This sheet closes the top of an incubator's foamed body and is the floor of the electronics space above. Positions are from the cabinet's centre line (right positive) and front face, in mm.
- Fits between side panels 808.4 apart, and from 1 to 639.2 behind the front face.
- The side panels have 30 wide folds at front and back, leaving 750 between them. The front frame's top edge is level with the deck's top.
- 80 of foam is poured below it and must not leak past.
- Upper door hinge: M6 screws at (315, 25), (355, 25) and (335, 65), with about 110 N sideways at the hinge pin, (385, -45). A 2 mm backing plate lies below.
- Wiring sleeve, 20 outside, at (255, 457); conduit, 16 outside, at (150, 600).
- Circuit board on six posts with 4.2 seats, at x 40, 120 and 200, y 287 and 373.
- M4 earth stud at (70, 500).
- 400 a year.

The deck ties four walls together and holds back foam, so it is one 1 mm DC01 sheet with a welding flange on every edge. It is laser cut, folded, spot welded into the shell and powder coated, with the earth stud and posts masked.

All flanges turn down, 20 mm high overall. The front frame ends level with the deck's top, so a front flange turned up would have nothing to weld to. The front and rear flanges are 748 long, which leaves 1 mm at each end between the side panels' folds. The side flanges stop 3 mm short of the sheet's ends, so the corners stay open for folding. But each corner is left with a slot 1.2 to 2.2 mm wide and about 30 long against the side panel's fold, and foam would leak through it. So all four slots are filled with neutral-cure silicone sealant after coating, and it cures before the foam is poured. The backing plate's three M6 nuts, under the hinge holes, and the six posts are open right through, and foam would leak through them too and clog their threads. So they are taped over from below after coating, before the liner goes in. The model below is the bare sheet, without sealant or tape.

The sleeve and conduit holes are 0.3 over the tubes, close enough to hold the foam. The hinge holes are 6.6. The 110 N acts at the hinge pin, with a lever of up to 97 mm from the middle of the three M6 screws as the door swings, so the worst screw takes about 172 N. That is only about 29 MPa of bearing in 1 mm sheet, so the hinge needs no thicker deck.

The model, in FreeCAD:

```python
"""Roof deck. The origin is at the middle of its underside, 320.1 behind the cabinet's front face."""

import math

import FreeCAD as App
import Part
from FreeCAD import Vector

SHELL_T = 0.8
SKIN_T = 1
BEND_R = 1
LAP, LIP = 30, 20  # welding flanges
CLEAR_M6 = 6.6
STANDOFF_HOLE = 4.2
WIDTH = 810
DEPTH = 640
IN_W, IN_D = WIDTH - 2 * SHELL_T, DEPTH - SKIN_T - SHELL_T
MID_Y = SKIN_T + IN_D / 2
BETWEEN = WIDTH - 2 * LAP - 2  # a flange between those of the sides
SLEEVE = (20, 2, 110)
CONDUIT = (16, 1.5, 1320)
CONDUIT_Y = 600
BACKING_XY = (335, 45)
POWER = (170, 96)
POWER_XY = (120, 330)
EARTH_XY = (70, 500)
WIRE_X = 255
WIRE_Y = 457
COMPRESSOR_X = 150
HINGE_TRIANGLE = ((-20, -20), (20, -20), (0, 20))
POST_INSET = 5
BOTH = (-1, 1)

TOP_HINGE_SCREWS = [(BACKING_XY[0] + x, BACKING_XY[1] + y) for x, y in HINGE_TRIANGLE]
POWER_POSTS = [
    (POWER_XY[0] + i * (POWER[0] / 2 - POST_INSET), POWER_XY[1] + j * (POWER[1] / 2 - POST_INSET))
    for i in (-1, 0, 1)
    for j in BOTH
]


def flange(edge, t, height, length, r=BEND_R):
    """A flange that is bent down, with its outside at x = edge."""
    flat = edge - r - t
    y = -length / 2

    def bend(radius):
        d = radius * math.sqrt(0.5)
        return Part.Arc(
            Vector(flat, y, radius - r), Vector(flat + d, y, d - r), Vector(flat + radius, y, -r)
        ).toShape()

    outside = Part.makePolygon([Vector(flat - 1, y, 0), Vector(flat - 1, y, t), Vector(flat, y, t)])
    lip = Part.makePolygon(
        [
            Vector(edge, y, -r),
            Vector(edge, y, height),
            Vector(edge - t, y, height),
            Vector(edge - t, y, -r),
        ]
    )
    inside = Part.makeLine(Vector(flat, y, 0), Vector(flat - 1, y, 0))
    profile = Part.Wire(outside.Edges + [bend(r + t)] + lip.Edges + [bend(r), inside])
    return Part.Face(profile).extrude(Vector(0, length, 0))


def deck(t, lip, r=BEND_R):
    """A sheet with a flange along each edge. Its open corners are filled with sealant before foaming."""
    w, d = IN_W - 2 * (r + t), IN_D - 2 * (r + t)
    body = Part.makeBox(w, d, t, Vector(-w / 2, -d / 2, 0))
    side = flange(IN_W / 2, t, lip, IN_D - 6, r)
    end = flange(IN_D / 2, t, lip, BETWEEN, r)
    pieces = [
        piece.rotated(Vector(0, 0, 0), Vector(0, 0, 1), a)
        for a, piece in ((0, side), (180, side), (90, end), (270, end))
    ]
    return body.multiFuse(pieces).removeSplitter()


def holes(points, diameter):
    return [
        Part.makeCylinder(diameter / 2, SKIN_T + 2, Vector(x, y - MID_Y, -1)) for x, y in points
    ]


# the holes are placed in the product's x and y; hinge nuts and posts are taped over from below before foaming
result = deck(SKIN_T, SKIN_T - LIP).cut(
    holes([(WIRE_X, WIRE_Y)], SLEEVE[0] + 0.3)
    + holes([(COMPRESSOR_X, CONDUIT_Y)], CONDUIT[0] + 0.3)
    + holes(TOP_HINGE_SCREWS, CLEAR_M6)
    + holes(POWER_POSTS, STANDOFF_HOLE)
    + holes([EARTH_XY], 4)
)
Part.show(result)
```
